Artificial fingertips are hard and slippery. This piece gives them their grip, both on held objects up to 2 kg and in a pinch, when the thumb meets the finger's very end.

- Outer shape: flush with the fingertip, which runs 20 mm along its axis. It is 11.6 mm wide at 6 mm and 10 mm wide at the end. The palm side lies 5.6 to 5.2 mm from the axis, the back 5.5 to 4.2 mm. The last 5.5 mm are rounded.
- The hard core behind will be cut to match your inner faces. It needs its full section over the first 5 mm, and all of its back as far as 15 mm.
- Load: 17 N in a pinch, 75 N when leaned on.
- Kitchen grease, machine oil and sweat.
- Worn pads get replaced by clinic technicians.

400 a year.

Grip and oil together call for nitrile rubber. At 400 a year a small press mould pays, because the pad is one compact solid without holes.

The pad starts 5 mm along the tip and fills everything more than 1.5 mm below the axis. That makes it about 4 mm thick on the palm side, enough to shape itself to an object. Over some 100 mm² of contact, 75 N presses with only 0.75 MPa.

From 17 mm on, the rubber covers the whole end, back included. A pad on the palm side alone would let the core's hard edge meet the thumb in a pinch.

The rear edge slopes, so the rubber doesn't end in a step square to the surface. The inner corner between palm part and cap has a 1 mm radius. The inner faces are plain and broad for gluing, and a worn pad can be peeled off and replaced.

The part in CadQuery (millimetres):

```python
"""Finger pad."""

import math
import cadquery as cq

TIP_LENGTH = 20
PAD_START, PAD_DEPTH, PAD_CAP = 5, -1.5, 15.5  # the cap's inner face leans from PAD_CAP at the palm part to about 16.6 on the back
FINGERTIP = [(-5, -6.5, 6.5, -6, 6.2, 2.4, 0), (6, -5.8, 5.8, -5.6, 5.5, 2.4, 0), (TIP_LENGTH, -5, 5, -5.2, 4.2, 2.3, -0.5)]


def oval(y0, y1, z0, z1, n, mid, turn):
    """A point (y, z) of a section; turn is 0 at y1, 90 on top and 270 below."""
    c, s = math.cos(math.radians(turn)), round(math.sin(math.radians(turn)), 12)
    power = 2 / n
    return (y0 + y1) / 2 + (y1 - y0) / 2 * math.copysign(abs(c) ** power, c), mid + (z1 - mid if s > 0 else z0 - mid) * abs(s) ** power


def spaced(points, count):
    """count + 1 points at even steps along a row of close points."""
    run = [0]
    for a, b in zip(points, points[1:]):
        run.append(run[-1] + math.dist(a, b))
    spots, i = [], 0
    for k in range(count + 1):
        s = run[-1] * k / count
        while i < len(run) - 2 and run[i + 1] <= s:
            i += 1
        spots.append(tuple(u + (v - u) * (s - run[i]) / (run[i + 1] - run[i]) for u, v in zip(points[i], points[i + 1])))
    return spots, run[-1] / count


def section(x, *shape):
    """The outline across x. Its fullness is 2 for an ellipse and 6 for nearly a square."""
    edges = []
    for side in (1, -1):
        points, step = spaced([(x, *oval(*shape, side * k)) for k in range(181)], 12)
        tangents = [cq.Vector(0, 0, side * step), cq.Vector(0, 0, -side * step)]
        edges.append(cq.Edge.makeSpline([cq.Vector(*p) for p in points], tangents, parameters=list(range(13)), scale=False))
    return cq.Wire.assembleEdges(edges)


def dome(row, depth):
    """Rows that close an end over that depth."""
    x, y0, y1, z0, z1, n, mid = row
    y = (y0 + y1) / 2
    return [(x + depth * (1 - math.sqrt(1 - f * f)), y + (y0 - y) * f, y + (y1 - y) * f, mid + (z0 - mid) * f, mid + (z1 - mid) * f, n, mid)
            for f in (0.12, 0.2, 0.3, 0.4, 0.5, 0.6, 0.7, 0.8, 0.87, 0.93, 0.97, 0.99, 1)]


def even(rows, count):
    """Rows of numbers at even steps, on curves that pass through the given ones and never overshoot them."""
    steps = [math.hypot(b[0] - a[0], max(abs(v - u) for u, v in zip(a[1:5], b[1:5]))) for a, b in zip(rows, rows[1:])]
    rates = [[(v - u) / h for u, v in zip(a, b)] for a, b, h in zip(rows, rows[1:], steps)]
    slopes = [rates[0], *([2 * p * q / (p + q) if p * q > 0 else 0 for p, q in zip(a, b)] for a, b in zip(rates, rates[1:])), rates[-1]]
    out = []
    for i in range(count):
        s, k = i * sum(steps) / (count - 1), 0
        while k < len(steps) - 1 and s > steps[k]:
            s, k = s - steps[k], k + 1
        t, h = s / steps[k], steps[k]
        out.append([(1 + 2 * t) * (1 - t) ** 2 * a + t * (1 - t) ** 2 * h * p + t * t * (3 - 2 * t) * b + t * t * (t - 1) * h * q for a, b, p, q in zip(rows[k], rows[k + 1], slopes[k], slopes[k + 1])])
    return out


def skin(rows, end, count):
    """The solid through the rows, closed by a dome of depth end."""
    rows = rows[:-1] + dome(rows[-1], -end)[::-1]
    return cq.Solid.makeLoft([section(*r) for r in even(rows, count)])


def finger_pad_side():
    """The pad runs on over the finger's end, which meets the thumb in a pinch."""
    return (
        cq.Workplane("XZ")
        .polyline([(PAD_START, PAD_DEPTH), (PAD_START + 3, -14), (40, -14), (40, 6), (PAD_CAP + 1.5, 6), (PAD_CAP, PAD_DEPTH)])
        .close()
        .extrude(9, both=True)
        .edges(cq.selectors.NearestToPointSelector((PAD_CAP, 0, PAD_DEPTH)))
        .fillet(1)
    )


pad = cq.Workplane(obj=skin(FINGERTIP, end=5.5, count=16)).intersect(finger_pad_side())

result = pad
```
